The upper plate of a pancake press browns the top of two pancakes and carries the lid's hinge load. Datum: press centre on the bench, lid shut, y rearward, z up, in mm.

- Lower plate: 285×160, R60, lip at z 55; well rims at z 54.7, radius 65 to 68 about (±67.5, 0).
- Hinge: 4 mm rod at y 89.5, z 54.5. The lower knuckles start at x ±49; their tails, x 49 to 67, reach 14 behind the axis and must stop the lid at 97° against 4 N·m. The axis may be 0.3 off.
- Lid: pads at z 59.5; M4 screws at (±60, 69), seats z 68.5; M4 hook clips at (±66, -48), undersides z 74.8.
- On the back: 6.5 mm heater loop (y ±32, x ±102, R25, open at rear); thermostat (0, -8), M3 screws 24 apart; 6 mm fuse (-18, 14), 7 mm wire guard (-20, 66), each with an M4 clip; M4 earth (20, 62).

Steam must escape. 190 °C; 60,000 yearly.

Die-cast A380 gives the barrel, stops and bosses in one piece with a 2.5 mm wall. It is drilled and tapped, and its food side is PTFE-coated.

Over each well a shallow recess 2 mm above the parting plane presses the pancake flat. A land round it comes down to 0.6 mm from the well's rim and leaves steam a way out.

If the lips met near the hinge, a 0.3 mm error there would hold the front open by about 5 mm. So the lip is relieved by 0.8 mm behind y -40, and the error shrinks to about 0.1 mm.

The barrel is cored from the back to keep its walls even. The groove round its middle runs 180° under the barrel and ends level with the axis, so that the food-side die draws. Carried 25° further up the front, it would make an undercut of about 0.4 mm and lock the casting in the die. Two lugs beside the core meet the lower tails 14 mm from the axis: 143 N each, or 30 MPa of bending at the 8.5×5.5 mm root. The heater's channel is staked at four places.

The part in CadQuery (millimetres):

```python
"""Upper plate."""

import math
import cadquery as cq

PLATE_L, PLATE_W, PLATE_R = 285, 160, 60
SPLIT = 55  # the two plates meet here
PLATE_WALL, LIP_W, LIP_H, CAST_DRAFT = 2.5, 2, 2, 4
UPPER_BACK = SPLIT + LIP_H + PLATE_WALL
WELL_X = 67.5
WELL_R = 65
STEAM_GAP = 0.6  # steam passes this gap into the moat
LIP_RELIEF, RELIEF_Y = 0.8, -40  # the lips meet only at the front, far from the hinge; steam leaves behind
DISH_R = 50
HINGE_Y, HINGE_Z, KNUCKLE_R = 89.5, 54.5, 4.5
BARREL_X = 48
KNUCKLE_X = 73
ROD_BORE = 4.2
STOP_X = 48
STOP_L = 16
STOP_R = 14
STOP_T = 5.5
HEATER_D, HEATER_Z, LOOP_X, LOOP_Y, LOOP_R = 6.5, 3.55, 102, 32, 25
CHANNEL_END = 36
STAKE_X, STAKE_L, STAKE_DEPTH = 58, 36, 0.6  # on the heater's two straights over each well
TALL, SHORT, STAT_BOSS, RUN_OUT = 14, 9, 7.5, 1.1
M4_HOLE, M3_HOLE = (4, 3.3, 9.3), (3, 2.5, 7.3)  # thread, drill, depth
LID_HOOKS = [(-66, -48), (66, -48)]
LID_SCREWS = [(-60, 69), (60, 69)]
EARTH = (20, 62)
STAT = (0, -8)
STAT_PITCH = 24
STAT_SCREWS = [(STAT[0] + side * STAT_PITCH / 2, STAT[1]) for side in (-1, 1)]
FUSE = (-18, 14)
FUSE_D = 6
FUSE_H = 6.4
GUARD_X, GUARD_Y, GUARD_D, GUARD_H = 20, 66, 7, 5.65  # the clip springs 0.15 over the wire guard
CRADLE_L, CLIP_OFFSET = 14, 9
CLIP_T = 1
CLIP_PLAY = 0.3
CLIP_KEY, CLIP_KEY_D = 6, 2.8  # a cast peg in this hole keeps the clip from turning
SHIELD_T = 1
HOOK_BOSS = TALL + SHIELD_T + CLIP_PLAY


def tan(degrees):
    return math.tan(math.radians(degrees))


def on_upper(x, y, angle=0):
    """A place on the plate's back."""
    return cq.Location((x, y, UPPER_BACK), (0, 0, angle))


FUSE_SEAT = on_upper(*FUSE)
GUARD_SEAT = on_upper(-GUARD_X, GUARD_Y, -90)
UPPER_CLIPS = [(seat * cq.Location((0, -CLIP_OFFSET, 0)), SHORT) for seat in (FUSE_SEAT, GUARD_SEAT)]
UPPER_CLIPS += [(on_upper(*at, 180), HOOK_BOSS) for at in LID_HOOKS]
UPPER_HOLES = [(on_upper(*at), STAT_BOSS, M3_HOLE) for at in STAT_SCREWS]
UPPER_HOLES += [(on_upper(*EARTH), SHORT, M4_HOLE)]
UPPER_HOLES += [(foot, height, M4_HOLE) for foot, height in UPPER_CLIPS]
UPPER_HOLES += [(on_upper(*at), SHORT, M4_HOLE) for at in LID_SCREWS]


def rounded_rect(length, width, radius):
    return cq.Sketch().rect(length, width).vertices().fillet(radius)


def channel():
    """The channel on a plate's back. At four places a punch upsets the tops of its walls over the heater's sheath; the rest stays as cast."""
    r, foot, waist, top = HEATER_D / 2, 5.4, 5.2, 6.6
    foot_r = (0.8**2 + 0.75**2) / (2 * 0.75)  # runs out level with the back
    run = (
        cq.Workplane("XY")
        .moveTo(0, -LOOP_Y)
        .lineTo(LOOP_X - LOOP_R, -LOOP_Y)
        .tangentArcPoint((LOOP_R, LOOP_R))
        .lineTo(LOOP_X, LOOP_Y - LOOP_R)
        .tangentArcPoint((-LOOP_R, LOOP_R))
        .lineTo(CHANNEL_END - 1, LOOP_Y)
    )
    body = (
        cq.Workplane("YZ", origin=(0, -LOOP_Y, 0))
        .moveTo(foot + 0.8, -0.5)
        .lineTo(foot + 0.8, 0)
        .radiusArc((foot, 0.75), foot_r)
        .lineTo(waist, HEATER_Z)
        .lineTo(waist - 0.2, top)
        .lineTo(r + 0.15, top)
        .lineTo(r, HEATER_Z)
        .threePointArc((0, HEATER_Z - r), (-r, HEATER_Z))
        .lineTo(-r - 0.15, top)
        .lineTo(-waist + 0.2, top)
        .lineTo(-waist, HEATER_Z)
        .lineTo(-foot, 0.75)
        .radiusArc((-foot - 0.8, 0), foot_r)
        .lineTo(-foot - 0.8, -0.5)
        .close()
        .sweep(run)
    )
    # draft on its end
    end = (
        cq.Workplane("XZ")
        .polyline([
            (0, -1),
            (CHANNEL_END - tan(CAST_DRAFT), -1),
            (CHANNEL_END + (top + 1) * tan(CAST_DRAFT), top + 1),
            (0, top + 1),
        ])
        .close()
        .extrude(-PLATE_W / 2)
    )
    body = body.cut(end)

    lip = top - STAKE_DEPTH - HEATER_Z
    stakes = [(STAKE_X, -LOOP_Y), (STAKE_X, LOOP_Y)]
    lips = (
        cq.Workplane("XY", origin=(0, 0, HEATER_Z))
        .pushPoints(stakes)
        .box(STAKE_L, r + waist, lip, centered=(True, True, False))
    )
    sheath = (
        cq.Workplane("YZ", origin=(STAKE_X - STAKE_L / 2, 0, HEATER_Z))
        .pushPoints([(-LOOP_Y, 0), (LOOP_Y, 0)])
        .circle(r)
        .extrude(STAKE_L)
    )
    punch = (
        cq.Workplane("XY", origin=(0, 0, HEATER_Z + lip))
        .pushPoints(stakes)
        .box(STAKE_L, 2 * foot, top, centered=(True, True, False))
    )
    return body.union(lips).cut(sheath).cut(punch).mirror("YZ", union=True)


def boss(height, thread, *_):
    """Twice its thread across."""
    root = thread + height * tan(2)
    return (
        cq.Workplane("XZ")
        .polyline([(0, -0.5), (root + 1, -0.5), (root + 1, 0), (root, 0), (thread, height), (0, height)])
        .close()
        .revolve(360, (0, 0, 0), (0, 1, 0))
        .edges(cq.selectors.RadiusNthSelector(1))
        .fillet(0.8)
    )


def clip_key(height):
    """A rib beside a clip's boss, with a peg for the clip's second hole."""
    rib = (
        cq.Workplane("XY", origin=(0, -CLIP_KEY / 2, height))
        .slot2D(CLIP_KEY + CLIP_KEY_D, CLIP_KEY_D, 90)
        .extrude(-height - 0.5, taper=-2)
    )
    peg = (
        cq.Workplane("XY", origin=(0, -CLIP_KEY, height))
        .circle((CLIP_KEY_D - 0.4) / 2 + CLIP_T * tan(CAST_DRAFT))
        .extrude(CLIP_T, taper=CAST_DRAFT)
    )
    return rib.union(peg)


def tapped(height, thread, drill, depth):
    """The room that drill and tap take out of a boss."""
    floor = height - depth
    return (
        cq.Workplane("XZ")
        .polyline([
            (0, height),
            (0, floor - 0.3 * drill),
            (drill / 2, floor),
            (drill / 2, floor + RUN_OUT),
            (thread / 2, floor + RUN_OUT),
            (thread / 2, height),
        ])
        .close()
        .revolve(360, (0, 0, 0), (0, 1, 0))
    )


def cradle(d, height):
    """A bed for something round that lies along x at this height."""
    bed = cq.Workplane("XY").rect(CRADLE_L, d + 1).extrude(height - 0.3 * d, taper=CAST_DRAFT)
    return bed.cut(cq.Workplane("YZ", origin=(-CRADLE_L / 2, 0, height)).circle(d / 2).extrude(CRADLE_L))


def moat(floor, mouth):
    """The room inside a plate's lip."""
    return (
        cq.Workplane("XY", origin=(0, 0, mouth))
        .placeSketch(rounded_rect(PLATE_L - 2 * LIP_W, PLATE_W - 2 * LIP_W, PLATE_R - LIP_W))
        .extrude(floor - mouth, taper=15)
        .faces(">Z")
        .edges()
        .fillet(1)
    )


flat, crest, rise = SPLIT + LIP_H, SPLIT + STEAM_GAP / 2, UPPER_BACK - HINGE_Z

plate = (
    cq.Workplane("XY", origin=(0, 0, UPPER_BACK))
    .placeSketch(rounded_rect(PLATE_L, PLATE_W, PLATE_R))
    .extrude(SPLIT - UPPER_BACK, taper=CAST_DRAFT)
    .faces("<Z")
    .edges()
    .fillet(0.6)
    .cut(moat(flat, SPLIT - 1))
)

# relief of the lip
relief = (
    cq.Workplane("YZ", origin=(-PLATE_L, RELIEF_Y, SPLIT))
    .polyline([(-10, -LIP_RELIEF), (PLATE_W, -LIP_RELIEF), (PLATE_W, LIP_RELIEF), (10, LIP_RELIEF)])
    .close()
    .extrude(2 * PLATE_L)
)
plate = plate.cut(relief)

# the land round each shallow recess
ring = (
    cq.Workplane("XZ")
    .moveTo(DISH_R, flat)
    .spline([(WELL_R - 2, crest)], tangents=[(1, -0.05), (1, 0)], includeCurrent=True)
    .lineTo(WELL_R - 0.5, crest)
    .tangentArcPoint((WELL_R + 1.8, flat), relative=False)
    .close()
    .revolve(360, (0, 0, 0), (0, 1, 0))
)
for x in (-WELL_X, WELL_X):
    plate = plate.union(ring.translate((x, 0, 0)))

# the inner knuckle, cored from the back
web = PLATE_W / 2 - 1 - HINGE_Y
barrel = (
    cq.Workplane("YZ", origin=(-BARREL_X - 1, 0, 0))
    .moveTo(KNUCKLE_R, 0)
    .lineTo(KNUCKLE_R + 0.25, rise)
    .lineTo(web, rise)
    .lineTo(web, rise - PLATE_WALL)
    .lineTo(-KNUCKLE_R - 0.15, rise - PLATE_WALL)
    .lineTo(-KNUCKLE_R, 0)
    .threePointArc((0, -KNUCKLE_R), (KNUCKLE_R, 0))
    .close()
    .extrude(2 * (BARREL_X + 1))
    .edges(cq.selectors.NearestToPointSelector((0, -KNUCKLE_R - 0.15, rise - PLATE_WALL)))
    .fillet(0.8)
)
barrel = barrel.intersect(
    cq.Workplane("XY", origin=(0, 0, rise)).rect(2 * BARREL_X + 1, 30).extrude(-12, taper=2)
)
core = (
    cq.Workplane("XY", origin=(0, 0, rise))
    .placeSketch(rounded_rect(2 * BARREL_X - 18, ROD_BORE + 1.4, 1.5))
    .extrude(-rise - ROD_BORE / 2 - 0.3, taper=3.5)
    .faces("<Z")
    .edges()
    .fillet(0.9)
)
# groove round its middle, which ends level with the axis so that the die draws
groove = (
    cq.Workplane("XY")
    .moveTo(0, KNUCKLE_R + 0.4)
    .polygon(4, 2 * 1.1)
    .revolve(180, (0, 0, 0), (-1, 0, 0))
)
# lugs that meet the lower plate's tails
lugs = (
    cq.Workplane("XY", origin=(0, 0, rise))
    .pushPoints([(-STOP_X, -STOP_T / 2), (STOP_X, -STOP_T / 2)])
    .rect(STOP_L, STOP_T)
    .extrude(STOP_R - rise, taper=1)
)
barrel = barrel.cut(core).cut(groove).union(lugs)

plate = plate.union(barrel.translate((0, HINGE_Y, HINGE_Z)))
plate = plate.union(channel().translate((0, 0, UPPER_BACK)))
plate = plate.union(cradle(FUSE_D, FUSE_H).val().moved(FUSE_SEAT))
plate = plate.union(cradle(GUARD_D, GUARD_H).val().moved(GUARD_SEAT))
for foot, height, hole in UPPER_HOLES:
    plate = plate.union(boss(height, *hole).val().moved(foot))
for foot, height in UPPER_CLIPS:
    plate = plate.union(clip_key(height).val().moved(foot))
for foot, height, hole in UPPER_HOLES:
    plate = plate.cut(tapped(height, *hole).val().moved(foot))

rod = cq.Workplane("YZ", origin=(-KNUCKLE_X, HINGE_Y, HINGE_Z)).circle(ROD_BORE / 2).extrude(2 * KNUCKLE_X)
result = plate.cut(rod)
```
